- Rocking clamp that holds a motor stator down in its cup while wire is wound; two a cup, three cups a machine, 240 a year.
- Datum: the pivot pin's axis, pin 4 across. "Out" is away from the cup's middle.
- Stator's top edge: 1 out, 35 up. Stack height varies by ±0.5.
- Cup: wall 5 out, rim 9 out with its top 33 up; slot for the clamp 10.2 wide.
- The third cup takes a smaller stator: its wall and slot lie the same, it has no rim, and the stator's top edge is 1 out, 35.5 up. A pin 4 across, its end 12 out and 16 up, stops each clamp when this cup is empty.
- Spring: 6 across, 35 below the pivot, from 1 inward to 14 out. It pushes outward with 21 N.
- A flat pusher, 10 across, opens the clamp 57 below the pivot; its face moves inward from 37.5 to 12.5 out.
- Opened by about 6°, it must let the stator lift out freely.
- The wire may pull the stator up with 25 N.
- Dry, clean, frequent cycles.

A vertical lever outside the cup, hooked at the top, joins all the points. Spring and hook both work 35 mm from the pivot, so 21 N reaches the stator's edge.

The hook's underside is an 18° ramp. With friction of 0.15 it turns 21 N inward into about 42 N downward, 1.7 times the wire's pull. It reaches 2.8 mm past the edge and rises or falls 0.9 mm about it, which covers the stack's ±0.5 mm in the two large cups. Opened, the tip clears the edge by about 1 mm.

With the third cup's sizes in the brief it doesn't. The stator stands 0.5 mm higher there, so a stack 0.5 mm too tall is 1.0 mm up and the hook misses it; with one 0.5 mm too short, the stop pin takes the spring's push and nothing holds the stator. So I ask that cup's designer for two changes, and it needs both: a seat 0.5 mm deeper, which puts the stator's edge 35 mm up as in the large cups, and stop pins 12 mm long instead of 14, which end 10 mm out. On the shortest stack the clamp leans in by about 3.1°. Its face at the pin then moves in by 16 × tan 3.1° = 0.9 mm, to 11.1 mm out, and stays about 1 mm clear of the pin. The clamp is drawn for that height, so one shape serves all three cups.

The lever runs from 12 to 18 mm out, so the pusher opens it by 6°. It passes the rim by 3 mm, and the opened tail clears the cup's wall. A seat 2 mm deep keeps the spring in place.

I mill the profile lying flat from C45, 10 mm wide for the 10.2 mm slot, with 3.2 mm inside corners for the cutter. The eye is reamed to 4.05 mm. Nickel plating protects it.

CAD program (FreeCAD, mm):

```python
"""Jaw."""

import math
import FreeCAD as App
import Part
from FreeCAD import Vector

CUP_H = 104
STATOR_D = 76
STACK = 14
STATOR_SEAT = 12
STATOR_Z = CUP_H - STATOR_SEAT + STACK  # the stator's top above the underside of a large cup
JAW_PIVOT = (37, 71)
JAW_W = 10
JAW_R = (49, 55)
JAW_SPRING_Z = 36
JAW_SPRING_R = 36
JAW_SPRING_L = 15
JAW_EYE = 4.05
JAW_CORNER = 3.2
JAW_OVER, JAW_RAMP = 2.8, 18
RIGHT = Vector(1, 0, 0)
BACK = Vector(0, 1, 0)


def span(size, middle=0):
    return middle - size / 2, middle + size / 2


def bore(shape, d, length, start, way):
    return shape.cut(Part.makeCylinder(d / 2, length, Vector(*start), way))


def outline(y, *corners):
    """A face at y through corners (x, z) or (x, z, radius)."""
    points = [Vector(c[0], y, c[1]) for c in corners]
    ends, arcs = [], []
    for i, (corner, p) in enumerate(zip(corners, points)):
        if len(corner) == 2:
            ends.append((p, p))
            arcs.append(None)
            continue
        radius = corner[2]
        a = (points[i - 1] - p).normalize()
        b = (points[(i + 1) % len(points)] - p).normalize()
        half = a.getAngle(b) / 2
        reach = radius / math.tan(half)
        first, last = p + a * reach, p + b * reach
        middle = p + (a + b).normalize() * (radius / math.sin(half) - radius)
        ends.append((first, last))
        arcs.append(Part.Arc(first, middle, last).toShape())

    edges = []
    for i, arc in enumerate(arcs):
        edges.append(Part.LineSegment(ends[i - 1][1], ends[i][0]).toShape())
        if arc:
            edges.append(arc)
    return Part.Face(Part.Wire(edges))


inner, outer = (r - JAW_PIVOT[0] for r in JAW_R)
hook, tail = STATOR_Z - JAW_PIVOT[1], 8 - JAW_PIVOT[1]
(tip, heel), rise = span(2 * JAW_OVER, STATOR_D / 2 - JAW_PIVOT[0]), JAW_OVER * math.tan(math.radians(JAW_RAMP))
profile = outline(-JAW_W / 2,
                  (inner, tail), (outer, tail), (outer, hook + 1), (outer - 4, hook + 5), (tip + 3, hook + 5), (tip, hook + 2), (tip, hook + rise), (heel, hook - rise), (inner, hook - rise, JAW_CORNER),
                  (inner, 5, JAW_CORNER), (-5, 5, 4), (-5, -5, 4), (inner, -5, JAW_CORNER))
part = profile.extrude(BACK * JAW_W)
part = bore(part, JAW_EYE, JAW_W, (0, -JAW_W / 2, 0), BACK)
part = bore(part, 6.5, JAW_SPRING_L, (JAW_SPRING_R - JAW_PIVOT[0], 0, JAW_SPRING_Z - JAW_PIVOT[1]), RIGHT)

result = part
Part.show(result)
```
